We need the iron of a small two-pole synchronous pump motor, 230 V at 50 Hz, as a stack 32 high. There are 12,000 motors a year.

Datum: the rotor's axis.
- The rotor is a two-pole magnet 22 across, in a plastic well whose outside reaches 27 across.
- Two bought coils of 1,100 turns, in series, lie 17.5 either side of the axis and from 21.5 to 59.5 behind it. Their openings are 17.2 x 32.2, and they must slide on from the rotor's end.
- The housing leaves room from 16 before the axis to 78 behind it, and 56 across.

The motor has no starting aid. At rest the magnet must not line up with the coils' field, or it won't start. The finished stack is potted in resin.

The coils slide on from one end, so the iron is a U: two legs 17 mm wide, joined by a 17 mm yoke behind the coils. The flux is 230 / (4.44 x 50 x 2,200 x 0.000544 m²) = 0.87 T in the legs, well under saturation.

I use 0.5 mm M400-50A sheet, nominally 64 to a stack. That is 768,000 a year, which pays for a progressive die. It punches the rotor's opening and the rivet holes first, then blanks the U.

Each stack is made up to 32 mm, pressed, and not to a count. The coils' openings leave 0.2 mm over that height, or 0.003 mm a sheet, and the sheet's thickness, coating and burrs vary by more. A full 64 could stand too high for the coils to slide on. With two sheets fewer the legs carry 0.89 T, which is still well under saturation.

The opening is 27.8 mm across, to clear the well. Half of each pole face is set back by 1.5 mm. The magnet then parks an estimated 9° off the coils' field, which gives it a starting torque.

Three rivets hold the stack. The two in the legs go in after the coils, whose openings wouldn't pass their heads. The one in the yoke sits 5 mm off the centre line, so a lamination laid upside down doesn't line up, and the stepped poles all match.

The part in build123d (millimetres):

```python
"""Stator lamination."""

from build123d import *

LAMINATION_T = 0.5
LEG_W, LEG_GAP, POLE_END, YOKE_X, STATOR_BORE = 17, 18, -15, 59.5, 27.8
POLE_STEP = 1.5                                         # half of each pole is set back: the magnet parks 9 degrees off the coils' field, and starts with 0.04 N m
RIVET_D, RIVETS = 3, [(-7, 21), (-7, -21), (YOKE_X + LEG_W / 2, -5)]        # the last is off centre, so that no lamination goes on upside down


def core_plan():
    """Corners of the U-shaped lamination, with their radii."""
    out, back = LEG_GAP / 2 + LEG_W, YOKE_X + LEG_W
    half = [(YOKE_X, LEG_GAP / 2, 0.5), (POLE_END, LEG_GAP / 2, 0.5), (POLE_END, out, 2), (back, out, 4)]
    return half + [(x, -y, r) for x, y, r in half[::-1]]


def core_face():
    with BuildSketch() as plan:
        Polygon(*[c[:2] for c in core_plan()], align=None)
        for x, y, r in core_plan():
            fillet(plan.vertices().sort_by_distance((x, y, 0))[0], r)
        Circle(STATOR_BORE / 2, mode=Mode.SUBTRACT)
        # the stepped half of each pole
        with BuildSketch(mode=Mode.SUBTRACT):
            with PolarLocations(0, 2):
                Rectangle(STATOR_BORE, STATOR_BORE, align=Align.MIN)
            Circle(STATOR_BORE / 2 + POLE_STEP, mode=Mode.INTERSECT)
    return plan.sketch


with BuildPart() as lamination:
    extrude(core_face(), LAMINATION_T, dir=(0, 0, 1))
    with Locations(*RIVETS):
        Hole(RIVET_D / 2 + 0.05)

result = lamination.part
```
